A desk-top robot's head needs a middle body that holds two lamps and sits on the neck. Measured from the neck's axis at its seat, the neck is a 10 mm square post, 9 mm tall, with a 2 mm tapping screw driven into it from the right, 5.7 mm up and 2.35 mm forward. An upright lamp board, 25.4 x 14 x 1.6 mm, has its front face 10.3 mm ahead. Its 5 mm lamps have 5.8 mm flanges and stand 18.5 mm up, 20.6 mm apart, and one 2 mm screw from behind holds it. Covers close the head 13 mm to each side: the left for good, on two 3 x 8 mm dowels that stand out 3 mm, the right with two 2 mm screws. The board goes in from the right. A hand may push the face with 50 N, and the robot often falls. We need 200 a year.

The push gives 50 x 18.5 = 925 N mm at the neck's seat, so the neck needs a real socket: 10.3 mm square inside and 9 mm tall, of which the head's floor makes 3 mm and 1.8 mm walls the rest.

At 200 a year a mould does not pay, so it is a filament print in ABS. The shape is a 26 mm wide band, open at both sides. Printed on its side, face, crown and back all stand as upright walls, 1.8 mm thick.

Two 6.5 mm bosses cross the full width. Their left ends take the dowels 5 mm deep, and their right ends have 1.6 mm screw pilots.

The lamp holes are 6.2 mm wide. Their outer edge lies at 10.3 + 3.1 = 13.4 mm, past the joint at 13 mm, so they open straight into the seam and leave no thin horns. A post behind the face takes the board's screw, and a 4.6 mm hole in the rear wall lets the driver reach it.

CAD program (CadQuery, mm):

```python
"""Head shell."""

import cadquery as cq

FIT = 0.15  # a side, where a part is pushed into a print
SCREW_PILOT, SCREW_CLEAR, SCREW_WELL = 1.6, 2.4, 4.6  # 2 mm tapping screws
EAR_PILOT_DEPTH = 4.8
BOARD_T = 1.6
POST_D = 5
NECK_POST = 10
NECK_HIGH = 9
NECK_SCREW_Z = 5.7
NECK_WALL = 1.8
WIRE_WAY_D = 4.7
FACE_W = 26
HEAD_WALL = 1.8
HEAD_FLOOR = 3
CHIN, NOSE, BROW, CROWN, POLL, NAPE, JAW = (-19.3, 0), (-17, 17), (-12.7, 35.3), (7, 34.4), (24.5, 30), (24.5, 8), (1, 0)
HEAD_CORNERS = {CHIN: 8, BROW: 5.5, POLL: 12, NAPE: 11, JAW: 30}
EYE_X, EYE_Z, EYE_HOLE, EYE_BOARD_Y = 10.3, 18.5, 6.2, -10.3
DOWEL_D, DOWEL_L, DOWEL_OUT, DOWEL_BOSS, DOWELS = 3, 8, 3, 6.5, [(-5, 31), (19, 12)]

HEAD_NECK_SCREW = cq.Plane((-NECK_POST / 2 - FIT - NECK_WALL, -WIRE_WAY_D / 2, NECK_SCREW_Z), xDir=(0, 1, 0), normal=(-1, 0, 0))
EYE_BOARD = cq.Plane((0, EYE_BOARD_Y + BOARD_T, EYE_Z), xDir=(1, 0, 0), normal=(0, -1, 0))


def head_outline():
    wire = (
        cq.Workplane("XY")
        .moveTo(*CHIN)
        .threePointArc(NOSE, BROW)
        .threePointArc(CROWN, POLL)
        .lineTo(*NAPE)
        .lineTo(*JAW)
        .close()
        .val()
    )
    outline = cq.Sketch().face(wire)
    for corner, radius in HEAD_CORNERS.items():
        outline.vertices(cq.selectors.NearestToPointSelector((*corner, 0))).fillet(radius).reset()
    return outline


socket = NECK_POST + 2 * FIT
head = cq.Workplane("YZ").placeSketch(head_outline()).extrude(FACE_W / 2, both=True)
room = head.faces(">X").wires().toPending().offset2D(-HEAD_WALL).extrude(-FACE_W, combine=False)
room = room.intersect(room.translate((0, 0, HEAD_FLOOR - HEAD_WALL)))
bosses = cq.Workplane("YZ").pushPoints(DOWELS).circle(DOWEL_BOSS / 2).extrude(FACE_W / 2, both=True)
part = head.cut(room).union(bosses)

for s, d, depth in ((1, DOWEL_D + 0.1, DOWEL_L - DOWEL_OUT), (-1, SCREW_PILOT, DOWEL_L - 1)):  # dowels at the left, screws at the right
    part = part.cut(
        cq.Workplane("YZ").workplane(offset=s * FACE_W / 2).pushPoints(DOWELS).circle(d / 2).extrude(-s * depth)
    )

low = (True, True, False)
part = part.union(cq.Workplane("XY").box(socket + 2 * NECK_WALL, socket + 2 * NECK_WALL, NECK_HIGH, centered=low))
part = part.cut(cq.Workplane("XY").box(socket, socket, NECK_HIGH, centered=low))
part = part.cut(cq.Workplane(HEAD_NECK_SCREW).circle(SCREW_CLEAR / 2).extrude(-3))

part = part.union(cq.Workplane(EYE_BOARD).workplane(offset=BOARD_T).circle(POST_D / 2).extrude(5.5))
part = part.cut(cq.Workplane(EYE_BOARD).workplane(offset=BOARD_T).circle(SCREW_PILOT / 2).extrude(EAR_PILOT_DEPTH + 0.4))
part = part.cut(cq.Workplane(EYE_BOARD).workplane(offset=BOARD_T).circle(SCREW_WELL / 2).extrude(-40))  # the driver's way to the eye board
part = part.cut(
    cq.Workplane(EYE_BOARD)
    .workplane(offset=BOARD_T)
    .pushPoints([(EYE_X, 0), (-EYE_X, 0)])
    .circle(EYE_HOLE / 2)
    .extrude(12)
)
part = part.cut(  # the eye holes open into the seam
    cq.Workplane(EYE_BOARD)
    .pushPoints([(FACE_W / 2, 0), (-FACE_W / 2, 0)])
    .rect(2 * (FACE_W / 2 - EYE_X), EYE_HOLE - 1)
    .extrude(14)
)

result = part
```
